At the ankle of a leg frame, a steel link swings beside a steel stirrup. The part wanted here fills the 2 mm gap between them and is the face that the link rubs on.

Positions are from the ankle axis, with the stirrup upright:

- A 9.98 mm axle passes through. The end of a 14.96 mm journal clamps the part against the stirrup.
- A fixed stop block, 8 mm wide, stands out of the stirrup from 10 to 13 mm below the axis and must pass through the part.
- The link's eye is 36 mm across. Below the axis it has an arc-shaped opening from 9.5 to 14.1 mm radius, with a solid rim outside it.
- The link swings 45 degrees one way and 55 the other. The part must not turn with it.
- Sideways moment from the link: 53 N m, either way.
- Greased, indoors; 20 needed a year.

Steel would gall against the steel link, so this is phosphor bronze, laser cut from 2 mm sheet. It is clamped under the journal, so the sheet's thickness has no effect on the link's side play and needs no machining.

The sideways moment presses the link's rim onto the part, so reach counts. A 29 mm disc serves above the axis. Below it, the disc would end at 14.5 mm, only 0.4 mm past the link's opening, and the rim would have almost nothing behind it. A tail 21 mm wide therefore runs down to 18 mm, the edge of the eye.

The stop block passes through a slot of 8.2 × 3.2 mm. With 0.1 mm of play on each side, that slot also keeps the part from turning. The bore is 10.3 mm, loose on the axle, so that the slot alone sets the part's place.

The model, in FreeCAD:

```python
"""Ankle spacer."""

import math
import FreeCAD as App
import Part
from FreeCAD import Vector

SOLE_T = 3
SHEET = 2
TENON_PLAY = 0.2
ANKLE_STOP = dict(angle=270, r=10, depth=SOLE_T, width=8, reach=5.8, tenon=6)
ANKLE_EYE = 36
BOSS_D = 29
ANKLE_BORE = 10
ANKLE_SPACER_L = SHEET
ANKLE_SPACER_BORE = ANKLE_BORE + 0.3
NECK_W = 21


def polar(r, angle, about=(0, 0)):
    return about[0] + r * math.cos(math.radians(angle)), about[1] + r * math.sin(math.radians(angle))


def stop_slot(stop, width):
    """The slot through which that width of a stop block passes."""
    depth = stop["depth"] + TENON_PLAY
    width = width + TENON_PLAY
    slot = Part.makeBox(depth, width, ANKLE_SPACER_L, Vector(-depth / 2, -width / 2, 0))
    slot.rotate(Vector(0, 0, 0), Vector(0, 0, 1), stop["angle"])
    slot.translate(Vector(*polar(stop["r"] + stop["depth"] / 2, stop["angle"]), 0))
    return slot


def ankle_spacer_blank():
    r = 3
    x = NECK_W / 2
    bottom = -ANKLE_EYE / 2  # backs the link's rim below the stop
    join = -math.sqrt((BOSS_D / 2) ** 2 - x ** 2)  # where the neck's sides meet the boss

    boss_right = Vector(x, join, 0)
    boss_left = Vector(-x, join, 0)
    left = Vector(-x, bottom + r, 0)
    bottom_left = Vector(-x + r, bottom, 0)
    bottom_right = Vector(x - r, bottom, 0)
    right = Vector(x, bottom + r, 0)
    mid_left = Vector(*polar(r, 225, (-x + r, bottom + r)), 0)
    mid_right = Vector(*polar(r, 315, (x - r, bottom + r)), 0)

    outline = [
        Part.Arc(boss_right, Vector(0, BOSS_D / 2, 0), boss_left),
        Part.LineSegment(boss_left, left),
        Part.Arc(left, mid_left, bottom_left),
        Part.LineSegment(bottom_left, bottom_right),
        Part.Arc(bottom_right, mid_right, right),
        Part.LineSegment(right, boss_right),
    ]
    return Part.Face(Part.Wire([curve.toShape() for curve in outline]))


spacer = ankle_spacer_blank().extrude(Vector(0, 0, ANKLE_SPACER_L))
spacer = spacer.cut(Part.makeCylinder(ANKLE_SPACER_BORE / 2, ANKLE_SPACER_L))
spacer = spacer.cut(stop_slot(ANKLE_STOP, ANKLE_STOP["width"]))

result = spacer
Part.show(result)
```
